A 12.1 kg battery drops into a drone's frame from above, between two beams whose inner faces are 306 mm apart. We need the guide that sits on each beam, two per machine and 40,000 a year.

The pack is 300 mm wide. Each side has an upright groove 30.6 mm wide, with its floor 143.7 mm from the pack's centre. Its mouth flares to 54 mm at the pack's underside. Measured from the pack's underside, the groove ends 243 mm up, and that end should rest on the guide. A spring pawl, reaching 4 mm out from the groove's floor, snaps under the guide 142.8 mm up. The beam offers two M4 threads, 171 and 215 mm up.

Count on half the pack's weight, 59 N, and three times that in a hard landing. Crews swap packs many times a day in wet conditions.

The groove and pawl want a straight guide 100 mm long with square ends: the pack rests on the top end and the pawl catches the bottom one. A constant section suits that, so I extrude 6061-T6, saw it to length, drill two holes and anodise it against wear and wet.

The section is a channel, 30 mm wide and 9 mm deep, with 2 mm walls. That leaves 0.3 mm to the groove on each flank and at its floor. The web lies on the beam and the flanges point at the pack, so the M4 heads sit down inside the channel, clear of the sliding battery.

The pack bears on the flange ends over about 2 x 2 x 6 = 24 mm². A hard landing's 178 N gives 7 MPa there. The pawl overlaps the flanges by 3.7 mm.

CAD program (CadQuery, mm):

```python
"""Battery rail. z = 0 is its middle, 193 mm above the seated pack's underside; y = 0 is the beam's face, with the pack toward +y."""

import cadquery as cq

SIDES = 1, -1
WALL = 2  # web and flanges
CLEAR = {3: 3.4, 4: 4.5, 5: 5.5, 6: 6.6}
RAIL_L = 100
RAIL_W = 30
RAIL_H = 9
RAIL_SCREWS = 22

RAIL_HOLES = [(0, side * RAIL_SCREWS) for side in SIDES]
RAIL_SECTION = [(side * x, y) for side in SIDES for x, y in ((RAIL_W / 2, 0), (RAIL_W / 2, RAIL_H), (RAIL_W / 2 - WALL, RAIL_H), (RAIL_W / 2 - WALL, WALL))[::side]]

rail = (
    cq.Workplane("XY")
    .polyline(RAIL_SECTION)
    .close()
    .extrude(RAIL_L / 2, both=True)
    .edges("|Z")
    .fillet(0.5)
    .copyWorkplane(cq.Workplane("XZ"))
    .pushPoints(RAIL_HOLES)
    .hole(CLEAR[4])
)

result = rail
```
